We need 3,000 of these a year: the link between a gripper's air piston and its two levers. Measure from the tail face. The tail sits in an 8 mm socket, 2.9 mm deep, in the piston, and an M4 bolt reaches 6 mm into it. At 26 mm a 3 mm needle roller, 7.8 mm long, crosses the axis. Two lever forks, each 1.9 mm thick, lap side by side on that roller; they tilt 19.7 degrees either way and need 5.2 mm behind its centre. Ahead of it there is 3.8 mm of room.

It slides 10 mm in an 8 mm hole of hard-anodised aluminium. A nitrile lip seal rubs on it between 5.5 and 18 mm, and it is fitted tail first through that seal. The pull is 155 N at most. Greased, indoors.

A seal and an anodised aluminium guide both want a hard, smooth, rustproof surface, so this is tempered 420 bar, turned and then ground to 7.95 mm. It is 29.2 mm long, with a 30 degree lead-in at each end so that the tail opens the seal's lip gently.

The slot is 4.2 mm wide: two forks and 0.2 mm of air for each. It is 9 mm deep and stops 20.2 mm from the tail, so the seal never reaches it. Beside the roller each cheek keeps about 3.6 mm², and 155 / 7.2 = 22 MPa.

The cross hole is 3.01 mm in the first cheek and 2.98 mm in the second. The roller slides through one and presses into the other, which can lie on an anvil, so neither cheek bends.

The part in FreeCAD (millimetres):

```python
"""Rod."""

from math import radians, tan
import FreeCAD as App
import Part
from FreeCAD import Vector

PITCH = {2: 0.4, 2.5: 0.45, 4: 0.7, 5: 0.8}
TAP_LEAD = 4  # pitches that the tap goes past a screw's tip: its own lead, and the screw's length tolerance
EDGE = 0.3  # broken edges and lead-ins
MOUTH = 0.15  # chamfer at the mouth of a thread
POINT = 1 / tan(radians(59))  # height of a drill's point over its radius
SEAL_LEAD = 30  # angle of the lead-ins that a lip seal, a bumper or a roller passes
BODY_L = 64
BORE_END = 39.5
STROKE = 10
PIVOT_Z = BODY_L - 7
PIN_Z = PIVOT_Z + STROKE / 2  # the rod's pin, jaws open
FORK_T = 1.9
LAP_GAP = 0.1
BUMPER_T = 2
NUB_H = 0.5
PISTON_L = 13.5
PISTON_POCKET = 10.5
PISTON_FLOOR = 2
PISTON_BOLT_L = 8
PISTON_Z = BORE_END - NUB_H - BUMPER_T - PISTON_L  # jaws open
ROD_D, ROD_LEAD, ROD_NOSE, ROD_SLOT_DEPTH = 7.95, 0.45, 3.2, 9
ROD_SLOT_W = 2 * (FORK_T + 2 * LAP_GAP)
ROD_THREAD = PISTON_BOLT_L - PISTON_FLOOR + TAP_LEAD * PITCH[4]
NEEDLE_D = 3
NEEDLE_PLAY, NEEDLE_PRESS = 0.01, 0.02  # free in the first cheek and tight in the second, which lies on the anvil: neither bends
ROD_Z = PISTON_Z + PISTON_POCKET + PISTON_FLOOR
NEEDLE_Z = PIN_Z - ROD_Z
ROD_L = NEEDLE_Z + ROD_NOSE


def core_d(size):
    """The tap drill of a metric thread."""
    return round(size - PITCH[size], 2)


def core_depth(size, thread):
    """How deep the tap drill goes for a blind thread."""
    return thread + 1.5 * PITCH[size] + 0.1


def slot_section(width, top, depth):
    """Section of a slot along X, with a lead-in on each flank."""
    flank = [(width / 2 + EDGE, top), (width / 2, top - EDGE), (width / 2, top - depth)]
    outline = flank + [(-y, z) for y, z in reversed(flank)]
    points = [Vector(0, y, z) for y, z in outline]
    return Part.Face(Part.makePolygon(points + points[:1]))


def blind_hole(d, depth):
    """A drilled hole that ends in the drill's point, from the origin up along Z."""
    point = Part.makeCone(d / 2, 0, POINT * d / 2, Vector(0, 0, depth))
    return Part.makeCylinder(d / 2, depth).fuse(point)


def lead_in(d, width):
    """A 45 degree chamfer for the mouth of a hole at the origin; it starts outside the part."""
    return Part.makeCone(d / 2 + 2 * width, d / 2, 2 * width, Vector(0, 0, -width))


def tapped_hole(size, thread, mouth=MOUTH):
    """A blind thread with its core hole, from the origin up along Z."""
    hole = blind_hole(core_d(size), core_depth(size, thread))
    return hole.multiFuse([Part.makeCylinder(size / 2, thread), lead_in(size, mouth)])


radius, lead = ROD_D / 2, ROD_LEAD / tan(radians(SEAL_LEAD))
rod = Part.makeCylinder(radius, ROD_L - 2 * lead, Vector(0, 0, lead)).multiFuse([
    Part.makeCone(radius - ROD_LEAD, radius, lead),
    Part.makeCone(radius, radius - ROD_LEAD, lead, Vector(0, 0, ROD_L - lead)),
])
rod = rod.cut(tapped_hole(4, ROD_THREAD))

slot = slot_section(ROD_SLOT_W, ROD_L, ROD_SLOT_DEPTH)
slot = slot.translated(Vector(-ROD_D, 0, 0)).extrude(Vector(2 * ROD_D, 0, 0))
rod = rod.cut(slot)

needle = Part.makeCylinder((NEEDLE_D - NEEDLE_PRESS) / 2, ROD_D + EDGE).multiFuse([
    Part.makeCylinder((NEEDLE_D + NEEDLE_PLAY) / 2, radius),
    lead_in(NEEDLE_D + NEEDLE_PLAY, EDGE),
])
needle.Placement = App.Placement(Vector(0, -radius, NEEDLE_Z), App.Rotation(Vector(1, 0, 0), -90))
rod = rod.cut(needle)

result = rod.removeSplitter()
Part.show(result)
```
